- Upright cross member in the base of a 40 kg indoor robot; it joins axles, deck, tail chassis and lift motors. 100 a year.
- Datum: centre line x = 0, heights from the floor.
- Front face: two axle blocks, each with four M5 screws, at x = ±77.5 and ±106.5, heights 94.5 and 121.5.
- Top edge at 219: deck plate, M4 at x = ±95 and ±107. Bottom edge at 39.5: cover, M4 at x = ±90.
- Rear face: chassis, M5 at x = 0 and ±36, height 119, and x = ±74, heights 60 and 80. If the castor lifts, the tail hangs here with about 35 N m.
- Rear face: two lift motors at x = ±91.75, height 181.5; 22 mm pilot, M3 on a 31 mm square. Each must slide 6 mm vertically to tension its belt.
- Rear face: two motor drivers, M3 at (60, 203), (8, 169), (−8, 203), (−60, 169).
- Cables and cooling air pass through.
- Room between covers: 225 mm at the bottom, 228.9 mm at the top.

Everything here meets on flat faces and two edges, so a plate does it. I laser-cut it from 8 mm 6061 and drill and tap it in a jig. The thickness comes from the edges: an M4 thread in the middle leaves 2 mm on each side. It also gives the M5 screws eight to ten turns, so the axle bolts and chassis screws need no nuts.

The hanging tail pulls on the upper three chassis screws. They lie about 49 mm above the lower ones, so 35 / 0.049 = 710 N, or some 240 N each.

The motors' pilots need a truer edge than the laser leaves. Their openings are cut small and milled out to slots 22.1 mm wide with 6 mm of travel, and the 3.4 mm screw slots are milled with them.

The plate is 224 mm wide at the bottom and 226 at the top, to follow the covers' lean. Round-cornered windows between the screw groups pass air and cables and save weight.

The model, in FreeCAD:

```python
"""Rear bulkhead, laid flat: x points to the robot's right, y is the height over the floor, and z = 0 is the front face."""

import FreeCAD as App
import Part
from FreeCAD import Vector

WHEEL_D = 216
AXLE_Z = WHEEL_D / 2
BELLY_Z = 37
DECK_Z = 224
WALL = 2.5
FLOOR_Z = BELLY_Z + WALL
DECK_T, BULKHEAD_T, BULKHEAD_X = 5, 8, 113
BULKHEAD_TOP = DECK_Z - DECK_T
DECK_SCREWS_X = (-107, -95, 95, 107)
BELLY_SCREWS_X = (-90, 90)
AXLE_BLOCK_X = 92
AXLE_BOLTS = [(x, z) for x in (-14.5, 14.5) for z in (-13.5, 13.5)]
CHASSIS_SCREWS = [*((x, 119) for x in (-36, 0, 36)), *((x, z) for x in (-74, 74) for z in (60, 80))]
LIFT_DRIVERS = [(x, 186) for x in (-34, 34)]
LIFT_DRIVER_SCREWS = [(-26, -17), (26, 17)]
MAST_X = 113
PULLEY_X = -21.25
PULLEY_Z = 181.5
MOTOR_PILOT = 22
MOTOR_PITCH = 31
MOTOR_SLIDE = 6
Y, Z = Vector(0, 1, 0), Vector(0, 0, 1)
THREAD_PITCH = {2: 0.4, 2.5: 0.45, 3: 0.5, 4: 0.7, 5: 0.8, 6: 1, 8: 1}
CLEARANCE = {2: 2.4, 2.5: 2.9, 3: 3.4, 4: 4.5, 5: 5.5}


def span(half):
    return -half, half


def square(pitch):
    """Four holes on a square."""
    return [(x, y) for x in span(pitch / 2) for y in span(pitch / 2)]


def both_sides(points):
    """An outline that is symmetric about x = 0, from its right half."""
    return [*points, *((-x, y) for x, y in reversed(points))]


def round_corners(block, radius):
    """Rounds the upright edges of a block as thick as the bulkhead."""
    edges = [e for e in block.Edges if abs(e.CenterOfMass.z - BULKHEAD_T / 2) < 0.01]
    return block.makeFillet(radius, edges)


def window(x, z, width, height):
    corner = Vector(x - width / 2, z - height / 2, 0)
    return round_corners(Part.makeBox(width, height, BULKHEAD_T, corner), 8)


def slot(x, y, slide, width):
    """Upright slot through the bulkhead; slide is the distance between its centres."""
    r, low, high = width / 2, y - slide / 2, y + slide / 2
    a, b = Vector(x + r, low, 0), Vector(x + r, high, 0)
    c, d = Vector(x - r, high, 0), Vector(x - r, low, 0)
    outline = Part.Wire([
        Part.LineSegment(a, b).toShape(),
        Part.Arc(b, Vector(x, high + r, 0), c).toShape(),
        Part.LineSegment(c, d).toShape(),
        Part.Arc(d, Vector(x, low - r, 0), a).toShape(),
    ])
    return Part.Face(outline).extrude(Z * BULKHEAD_T)


def tapped(spot, along, size, depth, blind=False):
    """Tapped hole, plain at its major diameter; a blind one is drilled three pitches deeper."""
    hole = Part.makeCylinder(size / 2, depth, spot, along)
    if blind:
        pitch = THREAD_PITCH[size]
        hole = hole.fuse(Part.makeCylinder((size - pitch) / 2, depth + 3 * pitch, spot, along))
    return hole


MOTOR_X = MAST_X + PULLEY_X
MOTOR_SLOTS = [(s * MOTOR_X + x, PULLEY_Z + y) for s in (-1, 1) for x, y in square(MOTOR_PITCH)]
# for air and cables, and to save weight: x to each side, z, width, height
BULKHEAD_WINDOWS = [(0, 146, 132, 24), (0, 78, 124, 56), (34, 186, 38, 36), (89, 143, 30, 20), (94, 70, 20, 28)]


def bulkhead_outline():
    points = [Vector(x, y, 0) for x, y in both_sides([(BULKHEAD_X - 1, FLOOR_Z), (BULKHEAD_X, BULKHEAD_TOP)])]
    face = Part.Face(Part.makePolygon(points + points[:1]))
    return round_corners(face.extrude(Z * BULKHEAD_T), 2)


def bulkhead_windows():
    return [window(side, z, width, height) for x, z, width, height in BULKHEAD_WINDOWS for side in {-x, x}]


def bulkhead_holes():
    mid = BULKHEAD_T / 2
    bolts = [(s * AXLE_BLOCK_X + x, AXLE_Z + z) for s in (-1, 1) for x, z in AXLE_BOLTS]
    holes = [tapped(Vector(x, BULKHEAD_TOP, mid), -Y, 4, 12, blind=True) for x in DECK_SCREWS_X]
    holes += [tapped(Vector(x, FLOOR_Z, mid), Y, 4, 9, blind=True) for x in BELLY_SCREWS_X]
    # the lift drivers sit upside down
    spots = [(x - dx, z - dz) for x, z in LIFT_DRIVERS for dx, dz in LIFT_DRIVER_SCREWS]
    holes += [tapped(Vector(x, y, 0), Z, 3, BULKHEAD_T) for x, y in spots]
    holes += [tapped(Vector(x, y, 0), Z, 5, BULKHEAD_T) for x, y in bolts + CHASSIS_SCREWS]
    return holes


def motor_slots():
    slots = [slot(x, PULLEY_Z, MOTOR_SLIDE, MOTOR_PILOT + 0.1) for x in span(MOTOR_X)]
    slots += [slot(x, y, MOTOR_SLIDE, CLEARANCE[3]) for x, y in MOTOR_SLOTS]
    return slots


plate = bulkhead_outline()
plate = plate.cut(bulkhead_windows())
plate = plate.cut(motor_slots())
plate = plate.cut(bulkhead_holes())

result = plate
Part.show(result)
```
